An upright glass pane hangs on a spring latch, and this plate carries that latch. It stands on the flange of a lifter's tilt head, beside the arm.

Requirements, from the tilt pin's centre with x away from the glass and y up:
- flange face at x = -59, to be welded, with room for a foot from y = -38 to 54;
- tilt pin of 16 mm through the plate;
- latch body at (0, 85), thread M18 x 1, nose 10 mm long including a 2 mm relief, with a 22 mm hexagon that seats on the outside;
- with 300 kg upright, the latch pulls 7.1 kN along +x and the pin pushes back with nearly as much, a moment of 600 N m;
- outdoor use, 200 pieces a year.

The latch pulls beyond the end of the foot and tries to peel the plate off its flange from the top. The foot's length therefore matters most. Over the full 92 mm the pull at its upper end is about 6 x 600 N m / 92² = 425 N/mm; a foot of 76 mm, even about the pin, would see 620 N/mm.

From the foot's top at y = 54 a sloping edge runs up past the latch, so the plate is deepest where the bending is. At y = 54 it is 80 mm deep and 7.1 kN x 31 mm give about 21 MPa. At least 12 mm remain beside the latch's thread, and the plate ends at y = 108.

S355 of 10 mm takes the latch's whole nose. The blank is laser-cut, with free corners of 12 mm. Pin seat and thread are finished after welding, because both must line up with the arm.

CAD program (FreeCAD, mm):

```python
"""Right cheek."""

import FreeCAD as App
import Part
from FreeCAD import Vector

M18_FINE = (18, 1, 17)
HUB_TOP_H = 117
HUB_BUSH = (35, 39, 16, 47, 2)  # bore, outside, length, flange, wall
FLANGE_T = 10
FLANGE_LOW_H = HUB_TOP_H + HUB_BUSH[4]
FLANGE_TOP_H = FLANGE_LOW_H + FLANGE_T
PIVOT_H = 188
ARM_BUSH = (16, 18, 17, 24, 1)
CHEEK_T, CHEEK_BASE, CHEEK_NOSE, CHEEK_R = FLANGE_T, 38, 21, 12
CHEEK_BACK = PIVOT_H - FLANGE_TOP_H
RIGHT_CHEEK_TOP = 108
RIGHT_CHEEK_FOOT = 54
TILT_LATCH_AT = 85

outline = Part.makePolygon([
    Vector(-CHEEK_BACK, -CHEEK_BASE, 0),
    Vector(CHEEK_NOSE, -CHEEK_BASE, 0),
    Vector(CHEEK_NOSE, RIGHT_CHEEK_TOP, 0),
    Vector(-CHEEK_NOSE, RIGHT_CHEEK_TOP, 0),
    Vector(-CHEEK_BACK, RIGHT_CHEEK_FOOT, 0),
    Vector(-CHEEK_BACK, -CHEEK_BASE, 0),
])
cheek = Part.Face(outline).extrude(Vector(0, 0, CHEEK_T))
corners = [e for e in cheek.Edges
           if abs(e.CenterOfMass.z - CHEEK_T / 2) < 0.01 and e.CenterOfMass.x > 1 - CHEEK_BACK]
cheek = cheek.makeFillet(CHEEK_R, corners)
cheek = cheek.cut(Part.makeCylinder(ARM_BUSH[0] / 2, CHEEK_T + 2, Vector(0, 0, -1)))
cheek = cheek.cut(Part.makeCylinder(M18_FINE[0] / 2, CHEEK_T + 2, Vector(0, TILT_LATCH_AT, -1)))

result = cheek
Part.show(result)
```
